Twelve posts with M3 threads stand round a quadcopter, each 99.1 mm from the next, and 16 strips a craft, or 32,000 a year, join them into a guard. Some spans pass round a rotor, with both posts about 91 mm from its axis; others cross between two rotors, whose axes lie 84.8 mm inward of the line between the posts and 82.4 mm to each side of its middle. Blade tips sweep a radius of 63.4 mm and need at least 15 mm of free space, each layer of strip may add 2 mm to the stack on a post, and a wall bump puts 15 N on the middle of one strip.

The first question is whether straight strips would do. Round a rotor, a straight strip 9 mm wide would pass only about 8 mm from the blade tips, so the strip must bow.

I give it the posts' own radius of 91 mm, which rises 14.7 mm over the span and leaves about 23 mm. Between two rotors the same strip is fitted bowing inward and still leaves 22 mm. One shape then serves every span, which suits spares.

It is routed from 2 mm polycarbonate, with round ends and 3.2 mm holes. At 9 mm wide, 15 N at the middle gives 15 × 99.1 / 4 = 372 N mm on 27 mm³, or 14 MPa. That is about a quarter of the material's yield, so the strip springs back. The curved strips also nest closely in a sheet.

The model, in FreeCAD:

```python
"""Guard arc. Its chord lies on x, and it bows toward +y."""

from math import radians, sin, cos
import FreeCAD as App
import Part
from FreeCAD import Vector

PLATE = 2
M3_HOLE = 3.2
LOBE_R = 91
LOBE_ANGLE = 66
GUARD_W = 9
CHORD = 2 * LOBE_R * sin(radians(LOBE_ANGLE / 2))

ends = [Vector(-CHORD / 2, 0, 0), Vector(CHORD / 2, 0, 0)]
half = radians(LOBE_ANGLE / 2)
center = Vector(0, -LOBE_R * cos(half), 0)
r_out = LOBE_R + GUARD_W / 2
r_in = LOBE_R - GUARD_W / 2


def on_arc(radius, angle):
    """Point at a radius from the arc's center, angle measured from +y toward +x."""
    return center + Vector(radius * sin(angle), radius * cos(angle), 0)


# Outermost points of the round ends
tip_left = ends[0] + Vector(-cos(half), -sin(half), 0) * (GUARD_W / 2)
tip_right = ends[1] + Vector(cos(half), -sin(half), 0) * (GUARD_W / 2)

outline = Part.Wire([
    Part.Arc(on_arc(r_out, -half), on_arc(r_out, 0), on_arc(r_out, half)).toShape(),
    Part.Arc(on_arc(r_out, half), tip_right, on_arc(r_in, half)).toShape(),
    Part.Arc(on_arc(r_in, half), on_arc(r_in, 0), on_arc(r_in, -half)).toShape(),
    Part.Arc(on_arc(r_in, -half), tip_left, on_arc(r_out, -half)).toShape(),
])
arc = Part.Face(outline).extrude(Vector(0, 0, PLATE))
for end in ends:
    arc = arc.cut(Part.makeCylinder(M3_HOLE / 2, PLATE, end))

result = arc
Part.show(result)
```
